Between a gear unit and its 12 mm aluminium bracket sits an adapter that stays on the bracket when the unit is taken off for repair. From the front, eight M6 x 25 screws come through the bracket on Ø100. From behind, four M8 screws on Ø132, at 45° to the first M6, reach 10 mm beyond the unit's flange, which is 116 mm square with its corners on Ø150. The unit's pilot, Ø84.91 and 30 mm long from that flange, must pass through adapter and bracket. The joint carries 157 N m and 3,700 N along the axis, in either direction. Yearly need: 100.

The M8 threads are used at every repair, so the adapter is C45 steel. It is turned from hollow bar, then milled to the flange's 116 mm square with corners on Ø150, and blackened.

It has two thicknesses. The corners are 10 mm, which the M8 screws just fill. A round boss of Ø118 adds 6 mm in the middle, so the M6 screws find 25 − 12 = 13 mm of thread in 16 mm of steel. Only the boss touches the bracket; the corners stand 6 mm clear of it. The milled flats trim the boss slightly.

At 16 mm thick, the adapter leaves 14 mm of pilot, enough to go right through the bracket. The bore is Ø85 H8, with a 1 mm chamfer at the rear where the pilot enters.

The model, in CadQuery:

```python
"""Adapter."""

import cadquery as cq

BREAK = 0.3
EDGE = 0.5
LEAD_IN = 1
ROOT_R = 0.5
BRACKET_M = 6
BRACKET_SCREWS = 8
BRACKET_PCD = 100
SQUARE, CORNER_D, FLANGE_T = 116, 150, 10
BOSS_D, BOSS_H = 118, 6
BOSS_CLEAR = 19  # the adapter's front chamfer runs out this far from the middle of a side, clear of the boss
CORNER_M = 8
CORNER_SCREWS = 4
CORNER_PCD = 132
CORNER_ANGLE = 45
ADAPTER_T = FLANGE_T + BOSS_H
PILOT_D = 85


def flat_cut(z0, z1, break_low, break_high, offset=0):
    """What the mill takes off one side of a square flange, seen along that side."""
    side, far = SQUARE / 2, CORNER_D / 2 + 1
    low = [(side - EDGE, z0), (side, z0 + EDGE)] if break_low else [(side, z0)]
    high = [(side, z1 - EDGE), (side - EDGE, z1)] if break_high else [(side, z1)]
    return cq.Workplane("XZ").workplane(offset=offset).polyline([*low, *high, (far, z1), (far, z0)]).close()


adapter = (
    cq.Workplane("XZ")
    .moveTo(PILOT_D / 2 + LEAD_IN, 0)
    .lineTo(CORNER_D / 2 - EDGE, 0)
    .lineTo(CORNER_D / 2, EDGE)
    .lineTo(CORNER_D / 2, FLANGE_T - EDGE)
    .lineTo(CORNER_D / 2 - EDGE, FLANGE_T)
    .lineTo(BOSS_D / 2 + ROOT_R, FLANGE_T)
    .tangentArcPoint((BOSS_D / 2, FLANGE_T + ROOT_R), relative=False)
    .lineTo(BOSS_D / 2, ADAPTER_T - BREAK)
    .lineTo(BOSS_D / 2 - BREAK, ADAPTER_T)
    .lineTo(PILOT_D / 2 + EDGE, ADAPTER_T)
    .lineTo(PILOT_D / 2, ADAPTER_T - EDGE)
    .lineTo(PILOT_D / 2, LEAD_IN)
    .close()
    .revolve(360, (0, 0, 0), (0, 1, 0))
)

flat = flat_cut(0, ADAPTER_T, True, False).extrude(SQUARE / 2, both=True)
front_edge = flat_cut(FLANGE_T / 2, FLANGE_T, False, True, BOSS_CLEAR).extrude(SQUARE / 2 - BOSS_CLEAR)
for angle in (0, 90, 180, 270):
    for tool in (flat, front_edge, front_edge.mirror("XZ")):
        adapter = adapter.cut(tool.rotate((0, 0, 0), (0, 0, 1), angle))

adapter = (
    adapter.faces(">Z")
    .workplane(origin=(0, 0, ADAPTER_T))
    .polarArray(BRACKET_PCD / 2, 0, 360, BRACKET_SCREWS)
    .hole(BRACKET_M)
    .faces(">Z")
    .workplane(origin=(0, 0, ADAPTER_T))
    .polarArray(CORNER_PCD / 2, CORNER_ANGLE, 360, CORNER_SCREWS)
    .hole(CORNER_M)
)

result = adapter
```
